This plate closes the top of a welded steel column and carries a 295 kg welding robot. 300 a year. Positions are in mm from the plate's centre.

- Robot base: 356 square, held by four M16 bolts on a 308 square that reach 22 below its mounting face. It rests only on its four corners, beyond 105 from both centre lines; elsewhere its underside stands 4 higher.
- Two Ø12 dowels at (165, −120) and (−165, 120) locate the base.
- Column below: 294 square outside, 10 mm walls, welded to the plate.
- Emergency stop: 5350 N m tilting, 2900 N m twisting.
- The four corners must lie in one plane after welding.
- Under 22 kg, so that two people can place it.

Tilting over a corner puts 5350 / (0.308 × √2) = 12.3 kN on one bolt, on top of its preload. I want the full 22 mm of thread in the plate, so it finishes at 23 mm. S235 welds to the column without trouble.

The blank is plasma-cut from 25 mm plate, 364 mm square, which leaves 28 mm from each bolt's centre to the edge. Only the area under the robot's corners has to be true. I still face the whole top down to 23 mm. A 210 mm square left as rolled in the middle would stand 2 mm proud, under the 4 mm relief of the base, but its four corners would end exactly where the robot's feet begin, 105 from both centre lines, and a few tenths of error would set the base on them, 2 mm too high. A Ø200 hole in the middle takes out 6 kg and brings the plate to about 18 kg.

Tapping is done on the loose plate, which is still 25 mm thick and weighs just under 20 kg. For welding it is bolted face down to a flat jig by its own four threads until cold. That limits the warping, but the plate still springs when it is unbolted, so the top is faced to 23 mm only after that. The column's outside corners lie 7 × √2 − 8 = 1.9 mm from the threads, so the outside welds stop 15 mm short of each corner. The dowel holes are reamed in the same setting as the facing, since welding would shift them.

The part in build123d (millimetres):

```python
"""Pedestal top."""

import math
from typing import NamedTuple
from build123d import *

class Holes(NamedTuple):
    """Like holes in a face that looks along way. Places are (y, z) on an X face, (x, z) on a Y face and (x, y) on a Z face."""
    way: str
    level: float
    at: list
    d: float
    depth: float
    kind: str = "through"  # through, blind, flat, tap, tap through, ream, ream through
    sink: tuple = ()  # counterbore: diameter, depth
    drilled: float = 0  # where the drill goes on past a thread


class Bore(NamedTuple):
    """A stepped seat. Each step is (diameter, depth), with a third number, the lead-in chamfer of its mouth, where it is a fit."""
    way: str
    level: float
    at: tuple
    steps: tuple


def grid(a, b, at=(0, 0)):
    return [(at[0] + i * a / 2, at[1] + k * b / 2) for i, k in ((1, 1), (-1, 1), (-1, -1), (1, -1))]


WAYS = {"+X": (1, 0, 0), "-X": (-1, 0, 0), "+Y": (0, 1, 0), "-Y": (0, -1, 0), "+Z": (0, 0, 1), "-Z": (0, 0, -1)}
PITCH = {3: 0.5, 4: 0.7, 5: 0.8, 6: 1, 8: 1.25, 10: 1.5, 12: 1.75, 16: 2, 30: 2}
TAP_DRILL = {3: 2.5, 4: 3.3, 5: 4.2, 6: 5, 8: 6.8, 10: 8.5, 12: 10.2, 16: 14}
AXIS = (0, 0)
TOP_SIDE, TOP_T, TOP_R, TOP_HOLE = 364, 23, 22, 200  # the whole top is faced to TOP_T, from 25 mm plate
BASE_BOLTS = grid(308, 308)
TOP_TAPS = Holes("+Z", TOP_T, BASE_BOLTS, 16, TOP_T, "tap through")
BASE_DOWEL, BASE_DOWELS = (12, 30), [(165, -120), (-165, 120)]
TOP_DOWELS = Holes("+Z", TOP_T, BASE_DOWELS, BASE_DOWEL[0], TOP_T, "ream through")


def spot(way, level, at=AXIS):
    return {"X": (level, at[0], at[1]), "Y": (at[0], level, at[1]), "Z": (at[0], at[1], level)}[way[1]]


def facing(way, level, at=AXIS):
    """The plane at that place whose z looks along way."""
    return Plane(spot(way, level, at), x_dir=(0, 1, 0) if way[1] == "X" else (1, 0, 0), z_dir=WAYS[way])


def shape(way, level, corners):
    """A flat outline that looks along way; a third number rounds a corner."""
    points, turns = [Vector(spot(way, level, c)) for c in corners], []
    for k, (p, c) in enumerate(zip(points, corners)):
        if len(c) > 2 and c[2]:
            a, b = (points[k - 1] - p).normalized(), (points[(k + 1) % len(points)] - p).normalized()
            half = math.acos(a.dot(b)) / 2
            turns.append((p + a * (c[2] / math.tan(half)), p + (a + b).normalized() * (c[2] / math.sin(half) - c[2]), p + b * (c[2] / math.tan(half))))
        else:
            turns.append((p,))
    edges = []
    for turn, after in zip(turns, turns[1:] + turns[:1]):
        if len(turn) > 1:
            edges.append(Edge.make_three_point_arc(*turn))
        if (after[0] - turn[-1]).length > 1e-6:
            edges.append(Edge.make_line(turn[-1], after[0]))
    face = Face(Wire(edges))
    return face if face.normal_at().dot(Vector(WAYS[way])) > 0 else -face


def half_section(points):
    """(radius, z) corners, to revolve about z."""
    return shape("+Y", 0, points)


def spun(points, way="+Z", level=0, at=AXIS):
    """A round body from (radius, height) corners, heights along way."""
    return facing(way, level, at).location * Solid.revolve(half_section(points), 360, Axis.Z)


def drill_depth(holes):
    if holes.kind == "tap":
        return holes.drilled or holes.depth + 3 * PITCH[holes.d]
    return holes.depth + (1 + 0.3 * holes.d) * (holes.kind == "ream")


def cutters(feature):
    """What a Holes or a Bore takes away."""
    if isinstance(feature, Bore):
        points, top = [(0, 0)], 0
        for d, depth, *lead in feature.steps:
            points += [(d / 2 + lead[0], -top), (d / 2, -top - lead[0])] if lead else [(d / 2, -top)]
            points, top = points + [(d / 2, -depth)], depth
        return [spun(points + [(0, -top)], feature.way, feature.level, feature.at)]
    r, end = feature.d / 2, drill_depth(feature)
    points = [(0, 0), (feature.sink[0] / 2, 0), (feature.sink[0] / 2, -feature.sink[1]), (r, -feature.sink[1])] if feature.sink else [(0, 0), (r, 0)]
    points += [(r, -feature.depth), *[(TAP_DRILL[feature.d] / 2, -z) for z in (feature.depth, end)]] if feature.kind == "tap" else [(r, -end)]
    tip = 0.6 * points[-1][0] * bool(feature.drilled)
    return [spun(points + [(0, -end - tip)], feature.way, feature.level, at) for at in feature.at]


def machine(*features):
    """Cuts seats and holes into the piece that is being built."""
    for feature in features:
        add(cutters(feature), mode=Mode.SUBTRACT)


with BuildPart() as top:
    with BuildSketch():
        RectangleRounded(TOP_SIDE, TOP_SIDE, TOP_R)
        Circle(TOP_HOLE / 2, mode=Mode.SUBTRACT)
    extrude(amount=TOP_T)
    machine(TOP_TAPS, TOP_DOWELS)

result = top.part
```
